The trigger of a pressure washer's gun pulls a valve stem backwards. Datum: its pivot pin; x towards the muzzle, y up, in mm.

- Pin: 4 in diameter, between bosses 13 apart. The gun's slot is 15 wide.
- Stem: 2.5 in diameter, parallel to x at y = −14. A 7 mm washer on it is to be pulled from x = 1.9, by at least 1.3. Opening takes about 250 N, and the stem must not be bent.
- The gun stops the trigger after 7.2 degrees.
- The finger presses about 112 from the pin, with 45 N at most.
- Room: the guard's inner edge runs from (4, −34) to (−62, −162), the grip's front from (−56, −32) to (−135, −142).
- A safety lock turns on a 3 mm pin at (−80, −107). Its hub is 9.2 wide with its spring washer, and folds into the trigger.
- Wet hands, detergent, sun.
- 100,000 a year.

The pins fix the lever: 250 N x 14 / 112 = 31 N at the finger, under the 45 N allowed. What remains is to make it stiff, because flex eats valve travel. I mould it in PA6 with 30% glass.

The body is a channel that opens towards the grip. The finger feels a smooth front, and the lock folds into the hollow. Its sides are 2.2 mm thick. Just below the stem they are 12 mm deep and carry about 3.1 N·m: 3,100 / (2 x 2.2 x 12² / 6) = 29 MPa, before the front wall's help.

The washer bears on a ridge with a 6 mm radius, which rolls as the trigger swings, and the stem passes through a 3.8 mm hole. So the stem is pulled straight. At 7.2 degrees it moves about 1.6 mm, after 0.2 mm of free play.

The width grows from about 12.3 mm at the pivot to 14.2 mm at the lower end, which is also the mould's draft.

CAD program (OpenSCAD, mm):

```openscad
/*
Trigger. The origin is on the stem's axis, 362 mm from the pivot pin towards
the muzzle and 14 mm below it; x and y run as in the brief.
*/

$fn = 96;

TRIGGER_PIVOT = [-362, 14];
TRIGGER_W = 14;
TRIGGER_FRONT = [[-356, 19.6], [-356, -12], [-404, -46], [-447, -112]];
TRIGGER_BACK = [[-457.5, -105], [-412.5, -37], [-368, -5], [-368, 20]];
LOCK_PIVOT = [-442, -93];
RIDGE_X = -359.9;

// the arc of radius r that rounds corner b between a and c
function fillet(a, b, c, r) =
    let (
        u = (a - b) / norm(a - b),
        v = (c - b) / norm(c - b),
        half = acos(u * v) / 2,
        bisector = (u + v) / norm(u + v),
        centre = b + bisector * r / sin(half),
        middle = atan2(-bisector.y, -bisector.x),
        sweep = 180 - 2 * half,
        steps = ceil(sweep / 360 * $fn),
        turn = -sign(cross(u, v))
    )
    [for (i = [0 : steps])
        let (angle = middle + turn * sweep * (i / steps - 0.5))
        centre + r * [cos(angle), sin(angle)]];

// A channel that opens toward the grip.
module trigger_body(inset = 0) {
    front = inset > 0
        ? [
            [TRIGGER_FRONT[0].x - inset * 1.4, 24],
            for (i = [1 : 3]) TRIGGER_FRONT[i] - [inset * 1.4, 0],
            [-457, -122]
        ]
        : TRIGGER_FRONT;
    back = inset > 0
        ? [
            [-472, -114],
            for (i = [0 : 2]) TRIGGER_BACK[i] - [8, 0],
            [TRIGGER_BACK[3].x - 8, 24]
        ]
        : TRIGGER_BACK;
    points = concat(front, back);
    n = len(points);

    w0 = TRIGGER_W / 2 + 0.3 - inset;
    w1 = w0 - 130 * tan(0.55);

    intersection() {
        linear_extrude(2 * TRIGGER_W, center = true)
            polygon([
                for (i = [0 : n - 1])
                    let (p = points[i])
                    each (p.y > -50 && p.y < 0
                        ? fillet(points[(i + n - 1) % n], p, points[(i + 1) % n], 16)
                        : [p])
            ]);

        // the sides lean in toward the front
        rotate([90, 0, 0])
            linear_extrude(400, center = true)
                polygon([[-480, -w0], [-350, -w1], [-350, w1], [-480, w0]]);
    }
}

// a round ridge, so that the stem isn't bent
module ridge() {
    linear_extrude(10, center = true)
        intersection() {
            translate([RIDGE_X + 6, 0]) circle(6);
            translate([RIDGE_X, 0]) square([4, 12], center = true);
        }
}

module pivot_pin() {
    translate([TRIGGER_PIVOT.x, TRIGGER_PIVOT.y, -9])
        cylinder(h = 49, d = 4.2);
}

module lock_pin() {
    translate([LOCK_PIVOT.x, LOCK_PIVOT.y, -9])
        cylinder(h = 49, d = 2.95);
}

// a drafted round hole through the front wall
module front_hole() {
    translate([-362, 0.3, 0])
        rotate([0, 90, 0])
            cylinder(h = 12, r1 = 3.8 / 2, r2 = 3.8 / 2 - 12 * tan(0.6));
}

difference() {
    union() {
        difference() {
            trigger_body();
            trigger_body(2.2);
        }
        ridge();
    }
    pivot_pin();
    lock_pin();
    front_hole();
}
```
